- Turns the paste's path from an upright syringe into a horizontal feed tube. 600 a year.
- Datum: where the two axes cross; distances along the tube, positive towards its free end.
- Tube: 5.95 diameter up to a shoulder at −5.0, then a 4.5 mm stud to 4.8. Paste enters the stud by 2 mm cross holes at 0 and −1.5, at right angles to each other, so that one always opens to the inlet. Its end has an M3 thread, 4 deep.
- The tube may come to rest at any angle, so the syringe must be set upright afterwards and then locked.
- An O-ring, 4.5 bore and 1 cord, sits on the stud against the shoulder.
- Inlet fitting, above: M5 × 0.5 stub, 2.9 long, with a 0.5 mm gasket, 5.05 bore and 7 diameter, under its hexagon.
- Locking screw: M3 × 5 with a 1 mm bonded washer, 7.5 diameter.
- Paste at up to 0.2 MPa; abrasive filler; alcohol.

To be set at any angle and then locked, the elbow is made as a banjo: it turns on the stud until the end screw is tight. The screw pulls a 1 mm end wall against the stud's end at 4.8. With the 1 mm washer, that leaves 3 mm of a 5 mm screw in the thread.

It is turned from 12 mm 316 bar, 14 mm long, since paste touches it throughout. The bore is stepped. A 6 mm part takes the tube and the O-ring, whose 1 mm cord is squeezed into a 0.75 mm gap. A 4.6 mm part then runs round the stud. The mouth flares to 6.6 mm to lead the ring in.

A milled flat, 4.8 mm from the axis, seats the inlet's gasket. It leaves 2.5 mm of metal over the bore for the M5 × 0.5 thread. The stub goes in 2.4 mm beyond its gasket, so it stops just short of the stud. The gasket also sets the size of the bar. On 11.5 mm bar the flat would be only 6.3 mm wide: the 7 mm gasket would hang over it by 0.3 mm on each side, and bear on about 0.6 mm there. On 12 mm bar the flat is 7.2 mm wide, and carries the whole gasket with 0.1 mm to spare on each side.

CAD program (CadQuery, mm):

```python
"""Elbow head. Along z, screw end up; the inlet's flat faces +y."""

import cadquery as cq

FINE = 0.5  # pitch of the inlet's thread
FEED_D = 6
PORT_THREAD = 5
ELBOW_D, ELBOW_BACK, ELBOW_FRONT, ELBOW_CHAMFER, ELBOW_FLAT = 12, 8.2, 5.8, 1.4, 4.8  # back and front from the syringe's axis, flat from the tube's: 7.2 wide, for a gasket of 7
STUD_D, STUD_PLAY, ELBOW_WALL, ELBOW_FLOOR = 4.5, 0.1, 1, -3.6  # the elbow is a banjo: it turns on the tube's stud until its screw is tight
PLUG_SCREW_HOLE = 3.2
INLET_TAP = 4.5


def elbow_skin():
    r, c = ELBOW_D / 2, ELBOW_CHAMFER
    return [(r - c, -ELBOW_BACK), (r, c - ELBOW_BACK), (r, ELBOW_FRONT - c), (r - c, ELBOW_FRONT)]


def elbow_bore():
    room, wall = STUD_D + STUD_PLAY, ELBOW_FRONT - ELBOW_WALL
    corners = [(FEED_D + 0.6, -ELBOW_BACK), (FEED_D, 0.8 - ELBOW_BACK), (FEED_D, ELBOW_FLOOR), (room, ELBOW_FLOOR), (room, wall), (PLUG_SCREW_HOLE, wall), (PLUG_SCREW_HOLE, ELBOW_FRONT)]
    return [(d / 2, z) for d, z in corners]


def inlet_hole(d, depth):
    """A hole's tool, from the flat towards the axis."""
    return cq.Workplane("XZ", origin=(0, ELBOW_FLAT, 0)).circle(d / 2).extrude(depth)


elbow = (
    cq.Workplane("XZ")
    .polyline([*elbow_skin(), *elbow_bore()[::-1]])
    .close()
    .revolve(360, (0, 0, 0), (0, 1, 0))
    .cut(
        cq.Workplane("XY")
        .box(ELBOW_D, ELBOW_D, 2 * ELBOW_D, centered=(True, False, True))
        .translate((0, ELBOW_FLAT, 0))
    )
    .cut(inlet_hole(PORT_THREAD, INLET_TAP))
    .cut(inlet_hole(PORT_THREAD - FINE, ELBOW_FLAT))
)

result = elbow
```
